A red light bar sits under a racing drone's tail, so that others can see which way it points. This part covers the light, holds its board and lets it shine backward.

Datum: underside of the tail plate, x to the rear, y = 0 in the middle.
- Light board, 38 x 8.3 x 1 mm, stands across the craft at x = 10 to 11, from 0.1 to 8.4 mm below the plate. It has no screws of its own.
- Two 2 mm thread-forming screws, 12 mm long with 3.8 mm heads, go up at (4.5,±9) through 4 mm of plate into holes 6.7 mm deep.
- Two M2 nuts, 4 mm across flats, hang under the plate at (4.5,±15.5); their screws end 3.5 mm down.
- The lead comes through the plate at x = 1.5 to 3.5, y = 0.
- The plate ends at x = 15.3. The ground is 22 mm below.
- 20,000 a year.

One clear piece can be lens, cover and board holder at once. It is a tray moulded in polycarbonate, which is transparent and takes knocks, open toward the plate.

The tray is 15 x 42 mm and 10 mm deep, which leaves 12 mm to the ground. A groove at each end, 1.3 mm wide, holds the light board upright. The plate above closes the grooves, so the board needs no screws. The rear wall, 1.5 mm thick, is what the light passes through.

The two screws stand in wells that open downward. Each well leaves a 2 mm seat under the plate, so the head is sunk in the tray and 12 - 2 - 4 = 6 mm of screw is in the hole above.

The wells are joined to the front wall. Between them is room for the lead, and outside them for the two nuts. The outer walls have 1° of draft and the cavity 0.5°, so the tray comes straight out of the mould.

CAD program (OpenSCAD, mm):

```openscad
// Tail lens. A clear tray under the tail, with the light board standing in two grooves; z = 0 is its rim

$fn = 96;
eps = 0.01;

SIDES = [-1, 1];

CLEAR = 2.2;
DRAFT = 0.7;
WALL = 1.5;
LIGHT_H = 10;
LIGHT_W = 42;
LIGHT_X = 10;
LIGHT_BOARD = [38, 8.3, 1];
LIGHT_L = 15;
LIGHT_SCREWS = pairs([[4.5, 9]]);
LIGHT_SEAT = 2;

wide = LIGHT_BOARD[0];
high = LIGHT_BOARD[1];
thick = LIGHT_BOARD[2];

// Each point, and its twin on the other side of the centre line.
function pairs(points) = [for (p = points, side = SIDES) [p.x, side * p.y]];

function shifted(points, dx) = [for (p = points) [p.x + dx, p.y]];

// Hull of round corners, from z = over down to z = -h; r is their radius at z = 0
// and a positive taper narrows them on the way down.
module drafted(centres, r, h, taper, over = 0) {
    hull()
        for (p = centres)
            translate([p.x, p.y, -h])
                cylinder(h = h + over, r1 = r - h * tan(taper), r2 = r + over * tan(taper));
}

module rounded(length, width, radius, h, taper, over = 0) {
    x = length / 2 - radius;
    y = width / 2 - radius;
    drafted([[-x, -y], [x, -y], [x, y], [-x, y]], radius, h, taper, over);
}

module lens() {
    translate([LIGHT_L / 2, 0, 0])
        rounded(LIGHT_L, LIGHT_W, 2.5, LIGHT_H, 1);
}

// wells for its own two screws
module wells() {
    for (p = shifted(LIGHT_SCREWS, -2.5))
        drafted(shifted([p, p + [5, 0]], -2.5), 6.6 / 2, LIGHT_H, -0.5, 2 * eps);
}

module grooves() {
    depth = high + 0.1;
    top = [thick + 0.3, wide + 0.4];
    inset = depth * tan(0.5);
    bottom = top - 2 * [inset, inset];
    translate([LIGHT_X + thick / 2, 0, -depth])
        linear_extrude(height = depth + eps, scale = [top.x / bottom.x, top.y / bottom.y])
            square(bottom, center = true);
}

module pocket() {
    difference() {
        translate([LIGHT_L / 2, 0, 0])
            rounded(LIGHT_L - 2 * WALL, wide - 1.6, 1, high + 0.1, 0.5, eps);
        wells();
    }
    grooves();
}

module heads() {
    translate([0, 0, -LIGHT_SEAT])
        for (p = LIGHT_SCREWS)
            drafted([p], 2.1, LIGHT_H, -DRAFT);
}

module screws() {
    for (p = LIGHT_SCREWS)
        translate([p.x, p.y, -LIGHT_SEAT - eps])
            cylinder(h = LIGHT_SEAT + 2 * eps, d = CLEAR + 0.2);
}

difference() {
    lens();
    pocket();
    heads();
    screws();
}
```
